This part closes a 38 g quadcopter's body from above and carries its light ring. Measure heights from the floor and radii from the centre axis; x runs to the craft's left and y to its tail. The lower body meets it at 14 mm, with two barbs beside each motor and screws at x ±13.9, y 2.5. The motors, 6 mm across, stand on a 44 mm square and end at 22.2 mm; their 39.5 mm propellers turn at about 25 to 28 mm. A bump at 1 m/s, about 25 N, must not push the ring into them. Round the ring goes a 3 mm LED strip, then a hollow diffuser of 4 mm inner radius, centred at radius 55.3 mm and height 25.4 mm, with its lip curled 36° under. A guard with a 108.7 mm rim rests at 28.8 mm; its four diagonal pegs reach down to 23.1 mm, with barbs facing outward. A 6.6 mm button sits 1.6 mm ahead of the axis. A battery 21.5 mm wide slides in from the tail, with its top at 17.3 mm. Yearly need: 200,000.

Canopy, arms, motor housings, struts and ring wall are one PP moulding, because every joint between them would be a weak place in a bump. The blade tips reach a radius of 50.9 mm and the struts' inner faces stand at 52.4 mm, so only 1.5 mm is free. The struts are therefore solid, 4.6 mm wide and 4.5 mm deep, with a 1.2 mm groove below for leads. At a depth of 2.8 mm they would be too weak: with 1,400 MPa for PP and a section of 5 mm⁴, 25 N shared evenly by all four would move them about 1.8 mm at the blades' height, 0.3 mm more than is free. The deeper section has about 24 mm⁴, so that even one strut alone gives 4 × 1.8 × 5/24 = 1.5 mm, less some 15% because its middle lies 0.8 mm nearer the load's height: about 1.3 mm. The extra depth is on the upper side, costs just over 0.5 g and tapers back to 2.8 mm between heights of 20 and 24 mm, under the propellers. The knee bends at a radius of 6 mm, because at 4 mm its inner side would fold over itself. The housings' windows start at 19.2 mm, just above the blend between strut and housing. A bump test must prove the struts.

Each housing has four ribs that steady the motor with 0.03 mm of play, and two loops for the lower body's barbs. A ledge round the ring wall holds the diffuser's lip by 0.6 mm, and ribs support the diffuser from inside. The struts end in 2.4 mm sockets for the guard's pegs, and four gussets carry its rim.

The parting line follows the seam, climbs the struts and runs along the ledge. Windows and loops are formed where the two mould halves meet, so the tool needs no side cores.

The part in CadQuery (millimetres):

```python
"""Frame."""

import math
import cadquery as cq

MOTOR_PITCH = 44  # side of the rotor square
MOTOR_R = MOTOR_PITCH / math.sqrt(2)
ARM_ANGLES = {"rear left": 45, "rear right": 135, "front right": 225, "front left": 315}
SEAM_Z = 14  # frame and lower shell meet here
WALL = 0.8
DRAFT, SHUT_OFF = 1, 3  # degrees; the second where steel shuts on steel
EGG_HALF_W, EGG_FRONT, EGG_REAR, EGG_HALF_H = 18, 21, 25.5, 12  # measured from the crown's axis and the seam
EGG_Y = -1.6  # crown and power button
EGG_TAPER = 0.03  # the tail is slimmer than the nose
CANOPY_FULLNESS = (2.3, 2.2, 2.55)  # superellipse powers of side, front and rear
ARM_R, ARM_BLEND, ARM_ROOT_R = 3.1, 1, 24
MOTOR_D = 6
POD_R, POD_BORE_R = 4.35, 3.6
POD_ROOF_Z = 22.4  # 0.2 over the can, so that the shells close on their seam
POD_TOP_Z = POD_ROOF_Z + WALL
POD_LID_R, POD_HOLE_D = 3.33, 4.2  # the lid ends inside the windows
POD_STEP_R, POD_BLEND = 4, 0.6  # the step round the lid; the blend into arm and strut
POD_WINDOW_W, POD_WINDOW_Z = 2.7, 19.2  # just above the strut's blend
POD_RIB_Z, POD_RIB_PLAY = 16.6, 0.03  # four ribs steady the can
LOOP_W, LOOP_GAP, LOOP_OUT, LOOP_BAR, LOOP_LOW_Z, LOOP_TOP_Z = 4.3, 2.7, 5.4, 0.7, 12.7, 16.6
CUP_R = 3.9
TAB_TOP_Z = 15.6
LIGHT_ARM = "rear left"  # the LED strip's two 0.4 mm leads climb this arm's strut
STRUT_W, STRUT_H, STRUT_BEND = 4.6, 4.5, 6  # a bend tighter than the height would fold over itself
STRUT_TOP_H, STRUT_TAPER_Z = 2.8, (20, 24)  # the upper side tapers back to this between these heights, under the propeller
GROOVE_W, GROOVE_H = 1.2, 1.2  # a groove for leads under the solid strut
GROOVE_GAP, GROOVE_PIPS = 0.7, (40, 45, 51)  # pips at these radii pinch the leads in it
KNEE_R, SOCKET_R, SOCKET_BEND_Z, SOCKET_TOP_Z = 49.5, 55.2, 25.2, 28.3
HOOK_HOLE_D = 2.4  # in the strut's end, for the guard's hook
RING_D = 120
HOOP_IN, HOOP_T, HOOP_LOW_Z, HOOP_TOP_Z = 54.6, 0.85, 25, 30
LEDGE_R, LEDGE_Z, LEDGE_T, LEDGE_FLARE = 58.95, 23.85, 0.7, 0.2  # its edge follows the diffuser's curl
LEDGE_GATE_X = 58.7  # a flat on the ledge keeps the gate's vestige off the diffuser
SEAT_R, SEAT_W = 53.4, 1  # a gusset carries the guard's rim under each short spoke
REST_IN, REST_OUT, REST_TOP_Z = 57, 58.4, 27.9  # ribs that carry the diffuser
KEY_R, KEY_W, KEY_LOW_Z = 54.35, 2, 24.6  # the guard's hooks catch under these keys
LED_COUNT = 12
STRIP_Z = 25.6
STRIP_R = HOOP_IN + HOOP_T + 0.1
LEAD_HOLE_R, LEAD_HOLE_D, LEAD_HOLE_ANGLE = 57, 1.6, 49
RIM_Z = (28.8, 30.1)
PACK_W = 21.5
PACK_H = 12
PACK_Y, PACK_Z, PACK_PLAY = 23.7, 5.3, 0.2
CAP_L = 6.7
BAY_HALF_W = PACK_W / 2 + PACK_PLAY
BAY_TOP_Z = PACK_Z + PACK_H + PACK_PLAY
BAY_REAR_Y = PACK_Y - CAP_L - PACK_PLAY
PILOT_D = 1.1
BOSS_D = 2.9
SHELL_PILOT_L = 6
SHELL_SCREWS = [(-13.9, 2.5), (13.9, 2.5)]
BUTTON_D = 6.6
BUTTON_PLAY = 0.15
COLLAR_Z = 23.8
BUTTON_KEY_W = 1.2


def lean(height, angle=DRAFT):
    """What a drafted wall gains over that height."""
    return height * math.tan(math.radians(angle))


def polar(radius, angle):
    return radius * math.cos(math.radians(angle)), radius * math.sin(math.radians(angle))


def around(part, count, start=0):
    """Copies of a part, spread evenly about z."""
    return cq.Workplane().polarArray(0, start, 360, count).eachpoint(lambda place: part.val().moved(place))


def on_arms(part):
    return around(part, len(ARM_ANGLES), ARM_ANGLES["rear left"])


def egg(inset=0):
    """Half of the body, above the seam, that far inside its skin."""
    sections = []
    for latitude in (0, 10, 20, 30, 40, 50, 60, 70, 79, 86):
        rise = math.sin(math.radians(latitude))
        side, front, rear = (
            (size - inset) * (1 - rise**n) ** (1 / n) * (1 - 0.02 * rise * (1 - rise))
            for size, n in zip((EGG_HALF_W, EGG_FRONT, EGG_REAR), CANOPY_FULLNESS)
        )
        z = SEAM_Z + rise * (EGG_HALF_H - inset)
        turns = [polar(1, angle) for angle in range(90, 450, 30)]
        points = [
            cq.Vector(side * c * (1 - EGG_TAPER * s), EGG_Y + s * (rear + front) / 2 + s * s * (rear - front) / 2, z)
            for c, s in turns
        ]
        outline = cq.Edge.makeSpline(points, periodic=True, parameters=list(range(len(points) + 1)))
        sections.append(cq.Wire.assembleEdges([outline]))
    return cq.Workplane(obj=cq.Solid.makeLoft(sections))


def arm(radius, start=MOTOR_R / 2, end=MOTOR_R):
    """Half of a round arm, from inside the body to the motor's axis."""
    return (
        cq.Workplane("YZ", origin=(start, 0, SEAM_Z))
        .moveTo(radius, 0)
        .threePointArc((0, radius), (-radius, 0))
        .close()
        .extrude(end - start)
    )


def body_shell():
    """Half of the hollow body, with the blended roots of its four arms."""
    return (
        egg()
        .union(on_arms(arm(ARM_R, end=ARM_ROOT_R)))
        .faces("%CYLINDER")
        .edges("%BSPLINE")
        .fillet(ARM_BLEND)
        .cut(egg(WALL))
        .cut(on_arms(arm(ARM_R - WALL)))
    )


def strut(width, height, past=0):
    """A bar, round above and flat below, from the motor's axis over the knee up to the ring."""
    top = SOCKET_TOP_Z + past
    slope = math.degrees(math.atan2(SOCKET_BEND_Z - SEAM_Z, SOCKET_R - KNEE_R))
    knee = STRUT_BEND * math.tan(math.radians(slope / 2))  # from each corner to the ends of its bend
    bend = STRUT_BEND * math.tan(math.radians((90 - DRAFT - slope) / 2))
    knee_x, knee_z = polar(knee, slope)
    bend_x, bend_z = polar(bend, slope)
    end_x, end_z = polar(bend, 90 - DRAFT)
    path = (
        cq.Workplane("XZ")
        .moveTo(MOTOR_R, SEAM_Z)
        .lineTo(KNEE_R - knee, SEAM_Z)
        .tangentArcPoint((KNEE_R + knee_x, SEAM_Z + knee_z), relative=False)
        .lineTo(SOCKET_R - bend_x, SOCKET_BEND_Z - bend_z)
        .tangentArcPoint((SOCKET_R + end_x, SOCKET_BEND_Z + end_z), relative=False)
        .lineTo(SOCKET_R + lean(top - SOCKET_BEND_Z), top)
    )
    return (
        cq.Workplane("YZ", origin=(MOTOR_R, 0, SEAM_Z))
        .moveTo(-width / 2, 0)
        .lineTo(width / 2, 0)
        .lineTo(width / 2, height - width / 2)
        .threePointArc((0, height), (-width / 2, height - width / 2))
        .close()
        .sweep(path, transition="transformed")
    )


def strut_groove():
    """The way for leads under a strut. It leaves the root solid."""
    pip = (GROOVE_W - GROOVE_GAP) / 2 + 0.15
    pips = [(radius, side * (GROOVE_GAP / 2 + pip)) for radius in GROOVE_PIPS for side in (-1, 1)]
    return (
        strut(GROOVE_W, GROOVE_H, 0.5)
        .cut(cq.Workplane(origin=(MOTOR_R, 0, 0)).circle(POD_R + 1.5).extrude(SOCKET_TOP_Z))
        .cut(cq.Workplane().pushPoints(pips).circle(pip).extrude(SOCKET_TOP_Z))
    )


def prism(points, width, plane="XZ", draft=0, at=SEAM_Z):
    """An outline on that plane, extruded evenly to both sides. With draft it has that width at that height, and widens upward."""
    reach = width / 2 + abs(draft)
    block = cq.Workplane(plane).workplane(offset=-reach).polyline(points).close().extrude(2 * reach)
    if draft:
        low, high = (width / 2 + lean(way * EGG_HALF_H, draft) for way in (-1, 1))
        block = block.intersect(
            cq.Workplane("YZ", origin=(-RING_D, 0, 0))
            .polyline([(-low, at - EGG_HALF_H), (low, at - EGG_HALF_H), (high, at + EGG_HALF_H), (-high, at + EGG_HALF_H)])
            .close()
            .extrude(2 * RING_D)
        )
    return block


def strut_taper():
    """What a strut's upper side loses toward the ring, to clear the propeller."""
    slope, (low, high) = (SOCKET_R - KNEE_R) / (SOCKET_BEND_Z - SEAM_Z), STRUT_TAPER_Z
    start, end = (KNEE_R + (z - SEAM_Z) * slope - height * math.hypot(1, slope) for z, height in ((low, STRUT_H), (high, STRUT_TOP_H)))
    face, top = SOCKET_R - STRUT_TOP_H, SOCKET_TOP_Z + 1
    return prism([
        (start - 0.5, low - 0.5), (end, high), (face, high + (face - end) / slope), (face + lean(top - SOCKET_BEND_Z), top), (start - 0.5, top),
    ], 2 * STRUT_W)


def turned(points):
    """An outline of (radius, z), revolved about z."""
    return cq.Workplane("XZ").polyline(points).close().revolve(360, (0, 0, 0), (0, 1, 0))


def rib(x0, x1, y0, y1, top, depth, angle=DRAFT / 2):
    """A drafted block with that top face; a negative depth makes it hang from above."""
    grow = lean(abs(depth), angle)
    length, width = abs(x1 - x0), abs(y1 - y0)
    return (
        cq.Workplane(origin=((x0 + x1) / 2, (y0 + y1) / 2, top))
        .rect(length, width)
        .workplane(offset=-depth)
        .rect(length + 2 * grow, width + 2 * grow)
        .loft(ruled=True)
    )


def post(diameter, end, depth):
    """A drafted round post with that end; a negative depth makes it hang from above."""
    return turned([(0, end), (diameter / 2, end), (diameter / 2 + lean(abs(depth), DRAFT / 2), end - depth), (0, end - depth)])


def pilot(mouth, depth):
    """Hole for a thread-forming screw, with its lead-in; a negative depth runs upward."""
    lead = math.copysign(0.2, depth)
    return turned([(0, mouth), (PILOT_D / 2 + abs(lead), mouth), (PILOT_D / 2, mouth - lead), (PILOT_D / 2 - lean(abs(depth), 0.6), mouth - depth), (0, mouth - depth)])


def pod_bore():
    """The room round the motor; its upper cone shuts off the four windows."""
    return turned([(0, SEAM_Z), (POD_BORE_R, SEAM_Z), (POD_BORE_R - lean(POD_WINDOW_Z - SEAM_Z), POD_WINDOW_Z), (POD_LID_R, POD_ROOF_Z), (0, POD_ROOF_Z)])


def tab_slot(reach=POD_R + 0.1):
    """Room in the pod's wall for the lower body's barbed tab."""
    top = TAB_TOP_Z + 0.3
    return prism([(MOTOR_D / 2, SEAM_Z), (reach + lean(top - SEAM_Z, SHUT_OFF), SEAM_Z), (reach, top), (MOTOR_D / 2, top)], LOOP_GAP - 0.04, draft=-DRAFT)


def pod_top():
    """The upper half of a pod, before it is bored."""
    shoulder = POD_R - lean(POD_ROOF_Z - SEAM_Z)
    return turned([
        (0, SEAM_Z), (POD_R, SEAM_Z), (shoulder, POD_ROOF_Z - 0.1), (POD_STEP_R, POD_ROOF_Z - 0.05), (POD_STEP_R - 0.02, POD_TOP_Z - 0.25), (POD_STEP_R - 0.25, POD_TOP_Z), (0, POD_TOP_Z),
    ])


def pod_loop():
    """The stirrup in which a barb of the lower shell catches."""
    bar_in, past = LOOP_OUT - LOOP_BAR, LOOP_OUT + 0.1
    sections = []
    for z in (LOOP_LOW_Z, SEAM_Z, LOOP_TOP_Z):
        less = lean(abs(z - SEAM_Z))
        section = cq.Sketch().rect(2 * (LOOP_OUT - less), LOOP_W - 2 * less).vertices().fillet(0.4)
        sections.append(section.moved(cq.Location((0, 0, z))))
    side = [(POD_BORE_R, SEAM_Z), (CUP_R + 0.1, SEAM_Z), (CUP_R + 0.15, LOOP_LOW_Z), (past, LOOP_LOW_Z), (past, LOOP_TOP_Z - 1.3), (POD_R, LOOP_TOP_Z), (POD_BORE_R, LOOP_TOP_Z)]
    return (
        cq.Workplane()
        .placeSketch(*sections)
        .loft(ruled=True)
        .intersect(prism(side, 2 * LOOP_W))
        .cut(prism([(0, LOOP_LOW_Z), (bar_in + 0.25, LOOP_LOW_Z), (bar_in + 0.02, LOOP_LOW_Z + 0.4), (bar_in, SEAM_Z), (0, SEAM_Z)], LOOP_GAP, draft=-DRAFT))
        .cut(prism([(0, SEAM_Z), (past, SEAM_Z), (past, LOOP_TOP_Z), (0, LOOP_TOP_Z)], LOOP_GAP, draft=DRAFT))
    )


def pod_window():
    radius, height = POD_WINDOW_W / 2, POD_TOP_Z - POD_WINDOW_Z
    low = radius - lean(height)
    return (
        cq.Workplane("YZ", origin=(POD_R + 0.2, 0, POD_WINDOW_Z + radius))
        .circle(radius)
        .extrude(-POD_R / 2)
        .polyline([(-low, 0), (low, 0), (radius, height), (-radius, height)])
        .close()
        .extrude(-POD_R / 2)
        .cut(pod_bore())
        .cut(turned([(0, POD_ROOF_Z), (POD_LID_R, POD_ROOF_Z), (POD_LID_R - 0.05, POD_TOP_Z + 2), (0, POD_TOP_Z + 2)]))
    )


def guard_seat():
    """A gusset on the ring's inner wall."""
    top, low, back = RIM_Z[0], HOOP_LOW_Z + 0.3, HOOP_IN + 0.3
    return rib(SEAT_R, back, -SEAT_W / 2, SEAT_W / 2, top, top - low, SHUT_OFF).intersect(
        prism([(SEAT_R - 0.2, top), (SEAT_R - 0.2, top - 0.3), (HOOP_IN, low - 0.2), (back, low - 0.2), (back, top)], 2 * SEAT_W)
    )


def hoop():
    """The ring's inner wall, with the ledge that the diffuser snaps over and the seats of the guard."""
    slope, outside = lean(HOOP_TOP_Z - HOOP_LOW_Z), HOOP_IN + HOOP_T
    wall = turned([
        (HOOP_IN - slope, HOOP_LOW_Z), (LEDGE_R, LEDGE_Z), (LEDGE_R + LEDGE_FLARE, LEDGE_Z + LEDGE_T), (STRIP_R, STRIP_Z - 0.1),
        (outside, HOOP_TOP_Z - 0.15), (outside - 0.15, HOOP_TOP_Z), (HOOP_IN, HOOP_TOP_Z),
    ])
    rest = prism([(REST_IN, HOOP_LOW_Z - 0.2), (LEDGE_R - 0.1, LEDGE_Z + 0.4), (LEDGE_R - 0.15, REST_TOP_Z - 0.8), (REST_OUT, REST_TOP_Z), (REST_IN + 0.1, REST_TOP_Z)], WALL)
    # this one parts the ends of the LED strip
    divider = prism([(outside - 0.2, HOOP_LOW_Z + 0.1), (REST_IN + 0.3, HOOP_LOW_Z - 0.2), (REST_IN + 0.3, REST_TOP_Z), (outside - 0.2, REST_TOP_Z)], WALL)
    return (
        wall.union(around(rest, LED_COUNT, ARM_ANGLES["rear left"]))
        .union(divider.rotate((0, 0, 0), (0, 0, 1), ARM_ANGLES[LIGHT_ARM]))
        .union(around(guard_seat(), 4))
        .cut(cq.Workplane("YZ", origin=(LEDGE_GATE_X, 0, 0)).rect(RING_D, RING_D).extrude(RING_D))
    )


def bay_mouth():
    """The opening in the tail for the battery. Its roof rises toward the rear, as a funnel."""
    rear = PACK_Y + 1
    roof = [(0, BAY_TOP_Z), (BAY_REAR_Y, BAY_TOP_Z), (rear + 1, BAY_TOP_Z + lean(rear + 1 - BAY_REAR_Y, 5))]
    return rib(-BAY_HALF_W, BAY_HALF_W, BAY_REAR_Y / 2, rear, BAY_TOP_Z + 1, BAY_TOP_Z + 1 - SEAM_Z, SHUT_OFF).intersect(
        prism([(0, 0), *roof, (rear + 1, 0)], 2 * PACK_W, "YZ")
    )


def frame_leg():
    """Arm, pod top and strut along +x."""
    can_r = MOTOR_D / 2 + POD_RIB_PLAY
    can_rib = prism([(POD_BORE_R + 0.1, POD_RIB_Z), (can_r + 0.08, POD_RIB_Z + 1.2), (can_r, POD_ROOF_Z + 0.1), (POD_BORE_R + 0.1, POD_ROOF_Z + 0.1)], WALL, draft=DRAFT, at=POD_RIB_Z)
    key_back, key_in = SOCKET_R + 0.1, KEY_R - lean(SOCKET_TOP_Z - KEY_LOW_Z)
    motor = (MOTOR_R, 0, 0)
    leg = (
        pod_top()
        .rotate((0, 0, 0), (0, 0, 1), 90)
        .translate(motor)
        .union(arm(ARM_R, ARM_ROOT_R))
        .union(strut(STRUT_W, STRUT_H))
    )
    barrel = leg.faces("%CONE").sort(lambda face: face.Area())[-1]
    leg = barrel.edges("not %CIRCLE").filter(lambda edge: abs(edge.Center().y) < ARM_R).fillet(POD_BLEND)
    leg = (
        leg.cut(arm(ARM_R - WALL))
        .cut(strut_groove())
        .cut(strut_taper())
        .cut(post(HOOK_HOLE_D, SOCKET_TOP_Z + 0.5, SOCKET_TOP_Z - SEAM_Z).translate((KEY_R, 0, 0)))
        .union(prism([(KEY_R, KEY_LOW_Z), (key_back, KEY_LOW_Z), (key_back, SOCKET_TOP_Z), (key_in, SOCKET_TOP_Z)], HOOK_HOLE_D + WALL))
        .union(prism([(key_in, SOCKET_TOP_Z), (key_back, SOCKET_TOP_Z), (key_back, HOOP_TOP_Z), (HOOP_IN, HOOP_TOP_Z), (KEY_R, HOOP_TOP_Z - 0.3)], KEY_W))
    )
    return (
        leg.cut(pod_bore().translate(motor))
        .cut(cq.Workplane(origin=(MOTOR_R, 0, POD_TOP_Z)).cylinder(2 * WALL + 1, POD_HOLE_D / 2))
        .union(around(can_rib, 4, 45).translate(motor))
        .cut(around(pod_window(), 4).translate(motor))
        .union(around(pod_loop(), 2, 90).translate(motor))
        .cut(around(tab_slot(), 2, 90).translate(motor))
    )


def canopy_fittings():
    """Two screw bosses, and the button's collar with its key"""
    key_y = EGG_Y + BUTTON_D / 2 + BUTTON_PLAY
    fittings = (
        post(BUTTON_D + 2 * (BUTTON_PLAY + WALL), COLLAR_Z, -3)
        .translate((0, EGG_Y, 0))
        .union(rib(-BUTTON_KEY_W / 2, BUTTON_KEY_W / 2, key_y - 0.2, key_y + WALL - 0.05, COLLAR_Z - 1.4, -3))
    )
    for x, y in SHELL_SCREWS:
        fittings = (
            fittings.union(post(BOSS_D, SEAM_Z, -EGG_HALF_H).translate((x, y, 0)))
            .union(rib(x, math.copysign(EGG_HALF_W, x), y - WALL / 2, y + WALL / 2, SEAM_Z, -EGG_HALF_H))
            .cut(pilot(SEAM_Z, -SHELL_PILOT_L).translate((x, y, 0)))
        )
    return fittings.intersect(egg(WALL / 2))


def make_frame():
    """Canopy, arms, pod tops, struts and the ring's inner wall, in one moulding."""
    wheel = (
        hoop()
        .union(on_arms(frame_leg()))
        .cut(cq.Workplane(origin=(*polar(LEAD_HOLE_R, LEAD_HOLE_ANGLE), HOOP_LOW_Z)).cylinder(3, LEAD_HOLE_D / 2))
    )
    return (
        body_shell()
        .union(canopy_fittings())
        .cut(cq.Workplane(origin=(0, EGG_Y, COLLAR_Z - 2)).circle(BUTTON_D / 2 + BUTTON_PLAY).extrude(EGG_HALF_H))
        .cut(bay_mouth())
        .union(wheel)
    )


result = make_frame()
```
